Design the holder that tilts a video camera through 180° between a servo and an idler bearing. One is built a year.

Measure along the tilt axis from the servo's output flange. The flange is 14.5 mm across, with three M2.5 threads on a 10 mm circle. The idler is a ball bearing, 12 × 21 × 5 mm. Its outer ring sits in your piece, from 52 to 57 mm, and the next fixed face is at 58 mm.

The camera is a 36 mm cube with chamfered edges, centred on the tilt axis and 26 mm along it. It has two M3 threads in its back, level with the tilt axis and 10 mm either side of its centre. The lens looks forward and must stay clear; from 22 mm ahead of the tilt axis it is 66 mm across. Camera leads come in through the bearing and need a gap beside the cube. A roof stands 42 mm above the axis.

Camera, lens and added load weigh 0.7 kg; knocks reach 2.4 g.

The camera is held from behind and carried at both sides, which gives a U open to the front. I mill it from one 6061 block, so bearing seat and servo face stay in line without fitting.

It is 57 mm long and 28 mm high. The servo's arm is 4 mm thick and takes countersunk M2.5 screws from inside; their flush heads leave the camera its 4 mm gap. The other arm is 6 mm: 5 mm for the bearing's seat and a 1 mm lip with an 18 mm hole for the leads. Between that arm and the camera 7 mm stay free for them.

The 5 mm back stands against the camera, 18 mm behind the axis, with two 3.4 mm holes. The inner corners have a 3.5 mm radius for the cutter. The rear corners swing 27 mm from the axis at most, well inside the roof's 42 mm. A knock gives only 16 N, so the walls are set by screws and bearing.

CAD program (CadQuery, mm):

```python
"""Cradle. Y runs along the tilt axis, with the servo's flange at Y = -1; the camera looks to +X, and Z is up."""

import cadquery as cq

CLEARANCE = {2: 2.4, 2.5: 2.9, 3: 3.4, 4: 4.5, 5: 5.5, 6: 6.6, 8: 9}  # ISO 273 medium
SUNK_HEAD = 2.24  # ISO 10642, in diameters
LEAD = 0.5  # lead-in of seats and spigots
PRESS = 0.02  # comes off a seat that grips its ring
TILT_BEARING_OUTSIDE, TILT_BEARING_WIDTH = 21, 5  # 6801, sealed ball bearing to ISO 15
CRADLE_YS, CRADLE_ARMS, CRADLE_W, CRADLE_BACK = (-1, 56), (4, 6), 28, 5
CAMERA, CAMERA_Y, CAMERA_SCREWS = 36, 25, [(0, -10), (0, 10)]

(y0, y1), front, back = CRADLE_YS, CRADLE_W / 2, -CAMERA / 2
left, right = y0 + CRADLE_ARMS[0], y1 - CRADLE_ARMS[1]

cradle = (
    cq.Workplane("XY")
    .polyline([
        (front, y0), (front, left), (back, left), (back, right), (front, right), (front, y1),
        (back - CRADLE_BACK, y1), (back - CRADLE_BACK, y0),
    ])
    .close()
    .extrude(CRADLE_W / 2, both=True)
)
cradle = cradle.faces("<X[-2]").edges("|Z").fillet(3.5)
cradle = cradle.faces("<X").edges("|Z").fillet(3)

# Tilt bearing seat
cradle = (
    cradle.copyWorkplane(cq.Workplane("ZX", origin=(0, y1, 0)))
    .pushPoints([(0, 0)])
    .cboreHole(TILT_BEARING_OUTSIDE - 3, TILT_BEARING_OUTSIDE - PRESS, TILT_BEARING_WIDTH, depth=CRADLE_ARMS[1])
)
cradle = cradle.faces(">Y").edges("%CIRCLE").chamfer(LEAD)

# Servo flange screws, sunk into the inside of the arm
cradle = (
    cradle.copyWorkplane(cq.Workplane("ZX", origin=(0, left, 0)))
    .polarArray(5, 90, 360, 3)
    .cskHole(CLEARANCE[2.5], SUNK_HEAD * 2.5, 90, depth=CRADLE_ARMS[0])
)

# Camera screws
cradle = (
    cradle.copyWorkplane(cq.Workplane("ZY", origin=(back - CRADLE_BACK, CAMERA_Y, 0)))
    .pushPoints(CAMERA_SCREWS)
    .hole(CLEARANCE[3], depth=CRADLE_BACK)
)

result = cradle
```
